Inside the piston of a motor-driven burette a rigid core joins a soft PTFE cup to the spindle. Heights are from the cup's inner floor.
- Cup: bore 24.2 mm up to 8.5 mm, then a bead of 23.5 mm bore up to 9.8 mm; rim at 11 mm. It snaps on and must stay on at a pull of 31 N.
- The cup's sealing lip is centred at 2.7 mm. An O-ring, 21 x 2 mm, must press the wall outward there.
- Spindle: 8 mm across, with an M5 stud 9 mm long, threaded over its last 7 mm.
- Cylinder bore: 26.6 mm.
- Top of travel: the core stops under a plate with a 17 mm hole.
- Thrust: 56 N in use, 278 N at stall.
- The user unscrews the piston with one spanner, then steams it with its cup on at 121 °C.
- Make 2,000 a year.

I turn the core from 303 stainless steel. It cuts easily, bears the steam, and gives the M5 thread and the spanner flats the hardness that repeated unscrewing needs.

The body is 24.1 mm across and fills the cup, so the cup's floor and wall are backed against the pressure. At 8.5 mm it steps in to 23.4 mm, and the cup's bead snaps behind that shoulder. The O-ring's groove, 21 mm across at its floor and 2.6 mm wide, is centred behind the lip. It leaves 1.6 mm for the 2 mm cord, a squeeze of 20 %.

The thread is 10.5 mm deep, so the 9 mm stud never bottoms. Below it a 4.2 mm hole goes right through. Without it, air would be trapped as the cup is pushed over the O-ring.

Two flats, 19 mm across and 4 mm high, stand above the cup's rim. The top is wider than the 17 mm hole, and so meets the plate.

The model, in CadQuery:

```python
"""Piston core. A spanner on its flats tightens it on the spindle; its hole goes through, and lets the air out of the cup. z = 0 is the cup's underside, 2.5 below its inner floor."""

import cadquery as cq

BORE = 26.6
BEAD = 0.3
END_D = 5
PISTON_H = 18
PISTON_THREAD = 10.5
CUP_FLOOR = 2.5
CUP_R = 12.1
LIP_AT = 5.2
CORE_NECK = 11
CORE_FLATS = 19
FLATS_H = 4

CORE_R = CUP_R - 0.05
CORE_OUT = [(CORE_R - 0.4, CUP_FLOOR), (CORE_R, CUP_FLOOR + 0.9), (CORE_R, CORE_NECK), (CORE_R - BEAD - 0.05, CORE_NECK), (CORE_R - BEAD - 0.05, PISTON_H)]
CORE_GROOVE_D, CORE_GROOVE_W = 21, 2.6

groove = (
    cq.Workplane("XY", origin=(0, 0, LIP_AT - CORE_GROOVE_W / 2))
    .circle(BORE / 2)
    .circle(CORE_GROOVE_D / 2)
    .extrude(CORE_GROOVE_W)
)

flats = (
    cq.Workplane("XY", origin=(0, 0, PISTON_H - FLATS_H))
    .pushPoints([(0, -(CORE_FLATS + CUP_R) / 2), (0, (CORE_FLATS + CUP_R) / 2)])
    .rect(BORE, CUP_R)
    .extrude(FLATS_H)
)

core = (
    cq.Workplane("XZ")
    .polyline([(0, CUP_FLOOR), *CORE_OUT, (0, PISTON_H)])
    .close()
    .revolve(360, (0, 0, 0), (0, 1, 0))
    .faces(">Z")
    .workplane(origin=(0, 0, PISTON_H))
    .cboreHole(END_D - 0.8, END_D, PISTON_THREAD)
    .cut(groove)
    .cut(flats)
)

result = core
```
